Please design the barrel of a 750 W servo motor. It joins two end shields, holds the stator and sheds its heat.

Datum: the front end face, on the axis. The front shield's spigot is 80 mm across and 5 long, with an O-ring. The stator is 80.12 mm across and lies from 22 to 72 mm. The rear shield seats at 91 mm, with a 79 mm spigot, also 5 long and with an O-ring.

Four M5 screws pass from shield to shield, at (39.7, 24.6) seen from the front, and every 90 degrees from there. The front shield is 90 mm square, and the barrel should line up with it. Behind its corners, M6 heads of 10 mm sit on a 100 mm circle at 45 degrees.

The stator must hold 7.1 N m and stay gripped up to 150 °C. One side takes a 26 x 50 mm label. Coolant splashes the outside. We need 3,000 a year.

The section hardly changes along the length, so this is an extrusion in 6063-T6, sawn to 91 mm and bored. Aluminium carries the heat outward, and the ribs on all four sides add surface.

The bore is 80 mm for the front spigot, 79.97 ± 0.01 mm round the stator, from 20 mm down to a shoulder at 72 mm, then 79 mm. The stator slides into the hot barrel and stops at the shoulder. Heated by 130 K, the bore grows 0.24 mm, which is 0.09 mm more than the 0.15 mm interference. Both ends have a tapered lead-in, so the O-rings aren't cut.

The closer bore round the stator is there for the grip at 150 °C. By then the bore has grown 0.243 mm and the steel stator 0.125 mm. A plain 80 mm bore would have only 0.002 mm of its 0.12 mm interference left, and the tolerances can take that. At 79.97 mm about 0.03 mm is left, good for over 100 N m.

The corners are cut back to 29.5 mm from the centre planes, which leaves 0.86 mm beside each M6 head. The wall there is about 3 mm. The sunk panel in each side is 32.4 mm wide and takes the label; the wall behind it is 4 mm.

The screw holes are 5.5 mm and run straight through. The thinnest metal is beside them, 1.55 mm under one groove. It carries no thread.

The model, in build123d:

```python
"""Small housing. z runs forward along the axis from the motor's mounting face: the barrel's front end is at z = -16, its rear end at z = -107."""

import math
from types import SimpleNamespace
from build123d import *

LEAD_IN = 0.5
HUB_WALL = 4
WEB = 4
BORE_STEP = 0.5  # shoulder behind the stator
CAP_SUNK = 0.5
BEARING_Z = -7
CLAMP_REACH = 2.5
COLLAR_Z = 5
WAVE_H = 1.5  # fitted height of the wave spring
LAMINATION = 0.5
AIR_GAP = 0.5
BAND = 0.3
COVER_GASKET = 1
SQUEEZED = 0.76
HUB_Z = -2
BEARINGS = {"6202": (15, 35, 11, 21.4), "6204": (20, 47, 14, 28.6), "6205": (25, 52, 15, 33.6)}  # bore, outside, width, inner ring
CLEARANCE = {3: 3.4, 4: 4.5, 5: 5.5, 6: 6.6}  # ISO 273, medium
PITCH = {2.5: 0.45, 3: 0.5, 4: 0.7, 5: 0.8, 6: 1}


def frame(**sizes):
    """One motor's sizes, with the stations along its shaft that follow from them."""
    m = SimpleNamespace(**sizes)
    m.front_bore, m.front_d, m.front_w, _ = BEARINGS[m.front_bearing]
    m.rear_bore, m.rear_d, m.rear_w, _ = BEARINGS[m.rear_bearing]
    m.cap_boss = m.front_d - 6
    m.cap_z = m.pilot_h - (CAP_SUNK if m.cap_ring else 0)
    m.clamp_z = BEARING_Z - m.front_w
    m.clamp_screw_r = m.front_d / 2 + HUB_WALL + CLAMP_REACH
    m.stack_end = m.stack_z - m.stack
    m.stack_mid = m.stack_z - m.stack / 2
    m.sheets = round(m.stack / LAMINATION)
    m.magnet_r = m.stator_bore / 2 - AIR_GAP - BAND
    m.shield_z = -m.flange_t - m.housing_l
    m.cover_z = m.back_z - COVER_GASKET * SQUEEZED
    m.rear_z = m.back_z + WEB + WAVE_H
    m.stub_z = m.back_z + HUB_Z
    m.rear_spigot = m.stator_d - 2 * BORE_STEP
    m.key_z = (m.tip + COLLAR_Z) / 2
    m.place = Location((*m.at, m.width / 2), (0, 0, m.yaw)) * Plane.YZ.location
    return m


SMALL = frame(
    name="Small", number=1, at=(13.2, -137), yaw=4,
    width=90, corner=7.5, flange_t=16, housing_l=91, shield_l=12.6, back_z=-119.6,
    bolt_circle=100, bolt_hole=6.6, pilot_d=80, pilot_h=3, cap_d=78, cap_ring=None,  # IEC 60072 FF100 face
    shaft_d=16, tip=38, end_thread=5, cap_screw_r=28.5, cap_screw_angle=60,
    tie=(39.7, 24.6), tie_d=5, tie_pocket=10, tie_mouth=5, tie_depth=5.2, tie_l=110, rear_tie_l=None,
    notch=29.5, notch_r=3, edge_r=0.6, panel=16.2, groove_at=18.5, groove_pitch=2.9, groove_w=1.4, groove_h=1, flutes=(35.5, 38.2, 40.9),
    key_w=5, key_l=25, key_depth=3, clip_d=19, front_bearing="6204", rear_bearing="6202", lead_r=28.5,
    stator_d=80, stator_bore=46, stack=50, stack_z=-38, tooth=6, slot_in=25, slot_out=35.8, guard=8.5,
    mouth=2.6, shrink=0.12,  # the winding needle's lane; what the stator measures over stator_d
    core_seat=24, core_collar=27, rear_shoulder=20, core_flat=18.7, magnet_w=11, crown_r=15,
    turns=50, wire=0.63, coil_grams=19, rated=2.39, peak=7.1, rpm=3000, amps=3, radial=390)
FLUTE_W = 1.4
FLUTE_H = 0.6
PROFILE_R = 0.4
SEAT_D = 79.97  # bore round the stator, within 0.01 either way: 0.15 of interference, of which 0.03 is left at 150 C
SEAT_START = 20  # from the front end


def polar(r, angle):
    return r * math.cos(math.radians(angle)), r * math.sin(math.radians(angle))


def spun(points, angle):
    """Points (x, y, corner radius) turned about the origin."""
    c, s = polar(1, angle)
    return [(x * c - y * s, x * s + y * c, *rest) for x, y, *rest in points]


def around(points, count, start=0):
    return [p for k in range(count) for p in spun(points, start + 360 * k / count)]


def outline(points, plane=Plane.XY):
    """A sketch through points (x, y), rounded where a third number gives a radius."""
    with BuildSketch(plane) as sketch:
        Polygon(*[p[:2] for p in points], align=None)
        for radius in sorted({p[2] for p in points if len(p) > 2}):
            corners = [p[:2] for p in points if p[2:] == (radius,)]
            fillet([v for v in sketch.vertices() if any(math.dist((v.X, v.Y), c) < 1e-4 for c in corners)], radius)
    return sketch.sketch


def section(points):
    """A half section (radius, z) to revolve."""
    return outline(points, Plane.XZ)


def ties(m):
    return around([m.tie], 4)


def housing_profile(m):
    """Four ribbed sides with a sunk panel each, and a fluted relief behind each mounting hole."""
    half, floor = m.width / 2, m.width / 2 - m.groove_h
    middles = [side * (m.groove_at + k * m.groove_pitch) for side in (-1, 1) for k in range(4)]
    side = [(half, -m.notch, m.edge_r)]
    for a, b in sorted([(-m.panel, m.panel)] + [(y - m.groove_w / 2, y + m.groove_w / 2) for y in middles]):
        side += [(half, a, PROFILE_R), (floor, a, PROFILE_R), (floor, b, PROFILE_R), (half, b, PROFILE_R)]
    side.append((half, m.notch, m.edge_r))
    for x in m.flutes[::-1]:
        side += [(x + FLUTE_W / 2, m.notch), (x, m.notch - FLUTE_H, PROFILE_R), (x - FLUTE_W / 2, m.notch)]
    return around(side + [(m.notch, m.notch, m.notch_r)], 4)


def housing_bore(m):
    """The spigots' bores, with the stator's closer seat between them."""
    front, seat, rear, seat_z = m.stator_d / 2, SEAT_D / 2, m.rear_spigot / 2, -m.flange_t - SEAT_START
    return [(front + LEAD_IN, -m.flange_t), (front, -m.flange_t - 1), (front, seat_z + 1), (seat, seat_z), (seat, m.stack_end),
            (rear, m.stack_end), (rear, m.shield_z + 1), (rear + LEAD_IN, m.shield_z)]


def tie_port(m):
    """Clearance holes for screws that pass right through, as here; tap-drill holes if rear_tie_l is set."""
    return m.tie_d - PITCH[m.tie_d] if m.rear_tie_l else CLEARANCE[m.tie_d]


TIE_THREAD = 14
m = SMALL

with BuildPart() as housing:
    extrude(outline(housing_profile(m), Plane.XY.offset(m.shield_z)), m.housing_l)
    revolve(section([(0, -m.flange_t), *housing_bore(m), (0, m.shield_z)]), Axis.Z, mode=Mode.SUBTRACT)
    with Locations(*[(x, y, -m.flange_t) for x, y in ties(m)]):
        Hole(tie_port(m) / 2)
    if m.rear_tie_l:
        with Locations(*[(x, y, z) for x, y in ties(m) for z in (-m.flange_t, m.shield_z)]):
            Cylinder(m.tie_d / 2, 2 * TIE_THREAD, mode=Mode.SUBTRACT)

result = housing.part
```
